Behind each of a drone's two petrol engines, a generator pokes through the firewall, and the opening round it must be closed so that fuel, fumes and flame stay out of the bay behind. From the generator's axis at the firewall's rear face, the opening is 62 mm across, and the 50 mm generator reaches 37 mm back and shakes on rubber mounts. Four M3 screws pass the firewall on a 76 mm circle, cable grommets stand from 45 mm radius outward and mount nuts from 48 mm, and behind the wall a battery begins at 53 mm, the throttle servo's shelf at 50 mm and that servo's lead at 48.4 mm, while the spark plug's lead crosses 38 mm behind the wall and 36 mm from the axis; eight closures are needed a year.

The closure has to survive a fire on one side, which rules out printed nylon. A seamless metal cup also has no joint to leak but the one at its flange. Spinning needs only a simple former, which suits eight a year better than a press tool. Aluminium 3003 would form easily, but it melts at about 645 °C and burning petrol reaches about 1000 °C, so a cup of it could burn through within a minute and let the flame reach the battery. The cup is therefore spun from 304 stainless steel, which melts only at about 1400 °C. This needs annealing between passes, and the cup weighs about 106 g, 70 g more than in aluminium. The 3 mm aluminium firewall round it melts too, only later, so its designer is asked to make it of 304 as well, at the same thickness so that its screws and grommets still fit, which adds about 195 g.

The generator moves with the engine, so the cup must not fit closely. A 64 mm bore leaves 7 mm all round, and a depth of 46 mm leaves 9 mm behind the generator. With its 0.91 mm sheet, the cup still clears the battery by 6 mm, the servo's shelf by 3 mm, its lead by 1.5 mm and the spark plug's lead by 3 mm.

An 86 mm flange lies flat on the firewall's back. It surrounds the opening, carries four 3.4 mm holes and stays 2 mm inside the grommets and 5 mm inside the mount nuts. Its screws are 54 mm apart, and between them thin bare metal does not keep fumes out, so the flange is bedded all round in fireproof firewall sealant. The corners at floor and flange are rounded by 2 mm or more, so that the sheet can flow round the former without tearing.

CAD program (FreeCAD, mm):

```python
"""Generator cup, spun from 304 stainless steel. z = 0 is its floor, seen from inside; its flange lies on the firewall's back, in fireproof sealant."""

import FreeCAD as App
import Part
from FreeCAD import Vector
from math import cos, radians, sin

GENERATOR_CUP, CUP_SCREW_R = (64, 46, 86, 0.91), 38  # closes the firewall behind the generator: bore, depth, flange, sheet
Z = Vector(0, 0, 1)


def line(x1, z1, x2, z2):
    """A straight edge of the profile, in the XZ plane."""
    return Part.LineSegment(Vector(x1, 0, z1), Vector(x2, 0, z2)).toShape()


def bend(x, z, r, start, end):
    """A round corner of the profile about (x, z), from one angle to another."""
    points = [Vector(x + r * cos(radians(a)), 0, z + r * sin(radians(a))) for a in (start, (start + end) / 2, end)]
    return Part.Arc(*points).toShape()


CUP_SCREWS = [(CUP_SCREW_R * cos(radians(a)), CUP_SCREW_R * sin(radians(a))) for a in range(0, 360, 90)]
CUP_CORNER = 4

bore, deep, flange, thick = GENERATOR_CUP
r = CUP_CORNER / 2 + thick
wall = bore / 2 + thick

profile = Part.Wire([
    line(0, 0, bore / 2 - r, 0),
    bend(bore / 2 - r, r, r, -90, 0),
    line(bore / 2, r, bore / 2, deep - r),
    bend(bore / 2 + r, deep - r, r, 180, 90),
    line(bore / 2 + r, deep, flange / 2, deep),
    line(flange / 2, deep, flange / 2, deep - thick),
    line(flange / 2, deep - thick, bore / 2 + r, deep - thick),
    bend(bore / 2 + r, deep - r, CUP_CORNER / 2, 90, 180),
    line(wall, deep - r, wall, r),
    bend(bore / 2 - r, r, r + thick, 0, -90),
    line(bore / 2 - r, -thick, 0, -thick),
    line(0, -thick, 0, 0),
])
cup = Part.Face(profile).revolve(Vector(0, 0, 0), Z, 360)
for x, y in CUP_SCREWS:
    cup = cup.cut(Part.makeCylinder(3.4 / 2, thick, Vector(x, y, deep - thick), Z))

result = cup
Part.show(result)
```
